- Front and end walls of a bench-top heated cleaning tank; 4,000 a year.
- Datum: bench, machine centre; x right, y back, z up.
- Top edge at z = 322.5 carries 400 N through soft trim, inside a tank skirt 528 × 324 mm.
- Back panel closes the rear at y = 158.
- Base plate, top at z = 16, M4 screws from below: y = −147, x = ±70, ±212; x = ±249, y = ±110.
- Front: panes 42 × 16.5 at (±35, 97); 3.2 mm lamps at (±10.5, 88.5); 16 mm key openings at (±23, 71.5), (±47, 71.5), (±35, 54.5); 4.2 mm board posts at (±62, 60), (0, 60), (±62, 110).
- Each end: handle, 4.2 mm tapping screws at y = ±57, z = 243, lifting 200 N.
- Right end: drain nipple, 27.7 mm across corners, at y = 36, z = 71; its bracket's M4 bolts at y = 10 and 62, z = 62.
- Splashes of warm detergent.

The walls must carry a tank, stand splashes and hold many accurately placed holes. I fold them from one 1 mm sheet of 304 stainless, so front and ends have no joint at the visible corners. The U is 520 × 316 mm outside, which leaves 4 mm to the tank's skirt for the trim.

All holes are punched in the flat, before bending. Every bend has a 1 mm inside radius, so one set of tools does them all.

The bottom edges turn in as 18 mm lips. They stiffen the walls and take clinch nuts in 5.4 mm holes, because 1 mm sheet is too thin to tap. The end lips stop 1 mm short of the front lip, so they fold without touching.

The pane openings have 0.25 mm play all round. The 32 mm drain hole leaves about 2 mm round the nipple's corners for the position of a welded pipe.

The model, in CadQuery:

```python
"""Housing."""

import math

import cadquery as cq

SHEET, BEND_R = 1, 1
CASE_L, CASE_W = 520, 316
FOOT_H = 15
CASE_Z = FOOT_H + SHEET
LIP, LIP_SCREW = 18, 11  # lower lips with M4 clinch nuts
LONG_SCREWS, END_SCREWS = (-212, -70, 70, 212), (-110, 110)  # x along the front lip, y along the end lips
SEAL_WEB = 1.5
RIM_Z = 325
CASE_TOP = RIM_Z - SHEET - SEAL_WEB
GROUP_X = 35
DIGITS_Z = 97
PANE_L = 42
PANE_H = 16.5
PANE_PLAY = 0.25
KEY_SPREAD, SET_KEY_Z, START_KEY_Z = 12, 71.5, 54.5
KEY_HOLE = 16
LAMP_D, LAMPS = 3.2, [(-10.5, 88.5), (10.5, 88.5)]
PANEL_POSTS = [(-62, 60), (0, 60), (62, 60), (-62, 110), (62, 110)]
PANES = [(s * GROUP_X, DIGITS_Z) for s in (-1, 1)]
SET_KEYS = [(x + s * KEY_SPREAD, SET_KEY_Z) for x, z in PANES for s in (-1, 1)]
START_KEYS = [(x, START_KEY_Z) for x, z in PANES]
KEYS = SET_KEYS + START_KEYS
GRIP_Z = 243
GRIP_SCREW_X = 57
DRAIN_Y = 36
DRAIN_Z = 71
VALVE_HOLE = 32
PLATE_SCREWS = (-26, 26)
PLATE_DROP = 9
POST_D = 4.2
CLEAR_M4 = 4.5
CLINCH_M4 = 5.4
FRONT = cq.Plane(origin=(0, -CASE_W / 2, 0), xDir=(1, 0, 0), normal=(0, -1, 0))
ENDS = [
    cq.Plane(origin=(s * CASE_L / 2, 0, 0), xDir=(0, s, 0), normal=(s, 0, 0)) for s in (1, -1)
]


def folded(width, depth, height):
    """A channel that opens toward +y; the outside of its web lies on y = 0."""
    outer = (
        cq.Workplane("XY")
        .box(width, depth, height, centered=(True, False, False))
        .edges("|Z and <Y")
        .fillet(BEND_R + SHEET)
    )
    inner = (
        cq.Workplane("XY", origin=(0, SHEET, 0))
        .box(width - 2 * SHEET, depth, height, centered=(True, False, False))
        .edges("|Z and <Y")
        .fillet(BEND_R)
    )
    return outer.cut(inner)


def lip(length, screws):
    """A lower lip along x that turns in toward +y, with holes for its nuts."""
    bend = BEND_R + SHEET
    outer_mid = bend - bend * math.sqrt(0.5)
    inner_mid = bend - BEND_R * math.sqrt(0.5)
    holes = (
        cq.Workplane("XY")
        .pushPoints([(x, LIP_SCREW) for x in screws])
        .circle(CLINCH_M4 / 2)
        .extrude(SHEET)
    )
    return (
        cq.Workplane("YZ")
        .moveTo(LIP, 0)
        .lineTo(bend, 0)
        .threePointArc((outer_mid, outer_mid), (0, bend))
        .lineTo(SHEET, bend)
        .threePointArc((inner_mid, inner_mid), (bend, SHEET))
        .lineTo(LIP, SHEET)
        .close()
        .extrude(length / 2, both=True)
        .cut(holes)
    )


WALL_Z = CASE_Z + BEND_R + SHEET
LONG_LIP, END_LIP = CASE_L - 2 * (BEND_R + 2 * SHEET), CASE_W - 2 * (LIP + SHEET)

housing = folded(CASE_L, CASE_W, CASE_TOP - WALL_Z).translate((0, -CASE_W / 2, WALL_Z))
housing = housing.union(lip(LONG_LIP, LONG_SCREWS).translate((0, -CASE_W / 2, CASE_Z)))
for s in (-1, 1):
    housing = housing.union(
        lip(END_LIP, END_SCREWS)
        .rotate((0, 0, 0), (0, 0, 1), s * 90)
        .translate((s * CASE_L / 2, 0, CASE_Z))
    )

front_cuts = (
    cq.Workplane(FRONT)
    .pushPoints(PANES)
    .rect(PANE_L + 2 * PANE_PLAY, PANE_H + 2 * PANE_PLAY)
    .pushPoints(PANEL_POSTS)
    .circle(POST_D / 2)
    .pushPoints(KEYS)
    .circle(KEY_HOLE / 2)
    .pushPoints(LAMPS)
    .circle(LAMP_D / 2)
    .extrude(-SHEET)
)
housing = housing.cut(front_cuts)

for end in ENDS:
    grip_holes = (
        cq.Workplane(end)
        .pushPoints([(-GRIP_SCREW_X, GRIP_Z), (GRIP_SCREW_X, GRIP_Z)])
        .circle(CLEAR_M4 / 2)
        .extrude(-SHEET)
    )
    housing = housing.cut(grip_holes)

drain_holes = (
    cq.Workplane(ENDS[0])
    .pushPoints([(DRAIN_Y, DRAIN_Z)])
    .circle(VALVE_HOLE / 2)
    .pushPoints([(DRAIN_Y + y, DRAIN_Z - PLATE_DROP) for y in PLATE_SCREWS])
    .circle(CLEAR_M4 / 2)
    .extrude(-SHEET)
)
housing = housing.cut(drain_holes)

result = housing
```
